When a guitarist rocks the pedal of a floor unit fully back, two of these stop it quietly against the painted steel top. That makes 40,000 a year.

Datum: the centre of the round seat on the pedal, 12.6 mm across, that each one stands on.
- A blind hole in the seat is 9 mm deep and tapers from 7.0 mm at the mouth to 6.1 mm at the floor. The part is pushed in by hand and must stay in without glue.
- At the stop, the steel is 6.1 mm from the datum, measured square to the steel, and is tilted 13 degrees to the hole's axis.
- Under a hard stamp the pedal's metal rim lands after a further 4 mm or so and takes the rest of the load.
- It must not mark the paint, rattle or work loose between 0 and 50 °C.

Natural rubber stops the pedal softly and springs back after a hard squeeze. The body is 12 mm across, just inside its seat, and 6 mm high. Since the steel arrives tilted by 13 degrees, a flat end would strike on its edge. I dome the end to a 9 mm radius, so that it touches only 9 x sin 13° = 2 mm from the axis.

The stem tapers from 7.5 to 6.7 mm, which is 0.4 to 0.5 mm more than the hole all the way down, and that squeeze holds it. It is 7 mm long, 2 mm less than the hole is deep, because rubber keeps its volume: at 9 mm the stem has 347 mm³, which don't go into the hole's 302 mm³, and the body stands about 1 mm off its seat and stops the pedal early. A plain stem also seals the hole, and the air shut in below it pushes back, so a groove down the side, 1 mm wide and deep, lets the air out. That makes 271 mm³ of rubber and leaves a tenth of the hole free, for the mould's tolerance and the 2% that rubber swells by 50 °C. The body then rests on its seat, 12 mm across over a 7 mm hole, so a stamp can hardly drive it deeper. How the rubber lasts when squeezed by 4 mm of its 6 mm is to be tested.

Compression moulding is cheap in tools for a small solid part. Body and stem both taper away from the seat, and the groove runs out at the stem's tip, so it strips without an undercut.

The model, in FreeCAD:

```python
"""Bumper."""

import FreeCAD as App
import Part
from FreeCAD import Vector

BUMPER_D = 12
BUMPER_R = 9
BUMPER_H = 6
BUMPER_STEM = 7
STEM_L = 7  # the hole is 9 deep: rubber needs the room
STEM_TIP_D = 6.72
GROOVE = 1  # width and depth
height = BUMPER_H

# tapered head and stem; the head runs on past its height, for the dome to trim
head = Part.makeCone(BUMPER_D / 2, BUMPER_D / 2 - 2 * height / 10, 2 * height)
stem = Part.makeCone(
    STEM_TIP_D / 2, BUMPER_STEM / 2 + 0.25, STEM_L, Vector(0, 0, -STEM_L)
)

# domed top
dome = Part.makeSphere(BUMPER_R, Vector(0, 0, height - BUMPER_R))

# groove down the stem's side, which lets the air out of the hole
profile = Part.makePolygon([
    Vector(BUMPER_STEM / 2 + 0.25 - GROOVE, -GROOVE / 2, 0),
    Vector(BUMPER_STEM / 2 + GROOVE, -GROOVE / 2, 0),
    Vector(BUMPER_STEM / 2 + GROOVE, -GROOVE / 2, -STEM_L),
    Vector(STEM_TIP_D / 2 - GROOVE, -GROOVE / 2, -STEM_L),
    Vector(BUMPER_STEM / 2 + 0.25 - GROOVE, -GROOVE / 2, 0),
])
groove = Part.Face(profile).extrude(Vector(0, GROOVE, 0))

result = head.common(dome).fuse(stem.cut(groove)).removeSplitter()
Part.show(result)
```
